Two upright legs, each 15 mm thick, hang from a horizontal carriage plate in a robot's carton gripper, and each needs a corner piece to join leg and plate, the same on left and right. Taking the plate's underside and the leg's inner face as datums, the plate has two M8 threads 32 mm apart, 30 mm in from the leg, and the leg has four 9 mm holes, 36 mm apart across its width, 14 and 46 mm down. With the fork run out and loaded, each leg brings 122 N m in its own plane, and we need 800 pieces a year.

A solid block is the stiffest corner there is, and at this size it needs no milling. I saw it from 6061-T6 flat bar, 65 x 40 x 60 mm, and drill and tap it from two sides.

Two M8 go up through the full 60 mm into the plate, with their heads sunk 12 mm from below. Turning about the block's edge, 122 N m pulls the farther screw with about 2.3 kN, well below the 17 kN it is tightened to. The 65 mm length across the leg's width gives that lever.

The leg is held by four M8 threads, 17 mm deep. Their friction holds 4 x 17 x 0.15 x 24 = 245 N m, twice the load, so no dowel is needed. Their drilled ends stop about 3.8 mm short of the upright holes, and the lower pair only about 1.3 mm short of the bores for the sunk heads.

All holes lie evenly about the middle, so one block turned round serves the other side.

CAD program (CadQuery, mm):

```python
"""Corner block. The plate's underside lies at z = -211, the leg's inner face at y = -7.5, and the middle of the leg's width at x = 0; z points up."""

import math
import cadquery as cq

PITCH = {3: 0.5, 4: 0.7, 5: 0.8, 6: 1, 8: 1.25, 10: 1.5, 12: 1.75, 20: 2.5}
CLEAR = {3: 3.4, 4: 4.5, 5: 5.5, 6: 6.6, 8: 9, 10: 11, 12: 13.5}  # ISO 273, medium
POINT = 140  # drill point
RUN_OUT = 3  # pitches of drilled hole under a thread
TOP = (-170, -155)
CARRIAGE_HEIGHT = 30
GUIDE_SEAT = 2
SLED_TOP = TOP[0] - CARRIAGE_HEIGHT + 2 * GUIDE_SEAT
SLED = (SLED_TOP - 15, SLED_TOP)
LEG_T = 15
BLOCK_SIZE = (65, 40, 60)
BLOCK_SCREWS = [(-16, 0), (16, 0)]  # in a row at y = -37.5
LEG_SCREWS = [(x, z) for x in (-18, 18) for z in (SLED[0] - 14, SLED[0] - 46)]
TAP_D, TAP_DEPTH = 8, 17


def tip(d):
    return d / 2 / math.tan(math.radians(POINT / 2))


def tapped_hole(d, depth):
    """A tapped hole with its pilot drill, running from the origin along -Y."""
    drill = round(d - PITCH[d] + 0.01, 1)
    deep = depth + RUN_OUT * PITCH[d]
    return (
        cq.Workplane("XY")
        .polyline([
            (0, 0),
            (d / 2, 0),
            (d / 2, -depth),
            (drill / 2, -depth),
            (drill / 2, -deep),
            (0, -deep - tip(drill)),
        ])
        .close()
        .revolve(360, (0, 0), (0, 1))
    )


part = (
    cq.Workplane("XY", origin=(0, -LEG_T / 2 - BLOCK_SIZE[1], SLED[0] - BLOCK_SIZE[2]))
    .box(*BLOCK_SIZE, centered=(True, False, False))
    .faces("<Z")
    .workplane(origin=(0, -37.5, 0))
    .pushPoints(BLOCK_SCREWS)
    .cboreHole(CLEAR[8], 15, 12)
)

tap = tapped_hole(TAP_D, TAP_DEPTH)
for x, z in LEG_SCREWS:
    part = part.cut(tap.translate((x, -LEG_T / 2, z)))

result = part
```
